A subsea vehicle is lifted through a round docking frame on its roof. On the left and right a guard must lead slack lines over the frame's edge, so that they don't catch under it.

Radii are from the frame's axis, heights from the top face of its upper flange.
- The flange ends at radius 490. A collar of radius 400 stands on it, and the ship's head comes down to 100 above the flange.
- A stub rail ends at radius 900, 141 below the datum, and can hold the guard there.
- A ring lies further down. Its top is 439 below the datum and reaches out to radius 820. The guard should end just above it without touching.
- A line may pull radially at the lower end with 0.5 kN.
- Sea water; knocks on deck.
- Four a year.

A line slides best over one smooth rail without joints, so the guard is a single S355 tube, 26.9 × 3.2 mm, bent in one plane. At four a year a standard bending tool is all it needs, and both bends share a radius of 70 mm.

The tube lies on the flange from radius 453, clear of the collar, and runs out 390 mm before it turns down. Its upright leg then just touches the stub rail at radius 900, where it is welded. Below that a 25° bend leads it back inward for 240 mm. It ends about 20 mm above the ring, so a line can't easily hook under it.

With 0.5 kN at the lower end, 273 mm below the stub rail, the moment is 137 Nm. On a section modulus of 1,266 mm³ that is 108 MPa, well below the steel's 355.

CAD program (build123d, mm):

```python
"""Dock guard. The origin is the centre of the tube's inner end, at radius 453.45 and 13.45 above the upper flange's top face.
x points outward from the frame's axis, and y points down."""

from math import cos, radians, sin
from build123d import *

THIN_RAIL = (26.9, 3.2)
RAIL_BEND = 70


def polar(r, angle, centre=(0, 0)):
    return centre[0] + r * cos(radians(angle)), centre[1] + r * sin(radians(angle))


def holes(d, points=((0, 0),)):
    """Round holes in the sketch that is open."""
    with Locations(*points):
        Circle(d / 2, mode=Mode.SUBTRACT)


DOCK_GUARD = [390, (90, RAIL_BEND), 110, (25, RAIL_BEND), 240]
section = THIN_RAIL
moves = DOCK_GUARD

here, heading = (0, 0), 0
with BuildPart() as tube:
    with BuildLine() as path:
        for move in moves:
            if isinstance(move, tuple):
                edge = JernArc(here, polar(1, heading), move[1], move[0])
                heading += move[0]
            else:
                edge = Line(here, polar(move, heading, here))
            here = tuple(edge @ 1)[:2]
    with BuildSketch(Plane.YZ):
        Circle(section[0] / 2)
        if section[1]:
            holes(section[0] - 2 * section[1])
    sweep(path=path.wire())

result = tube.part
```
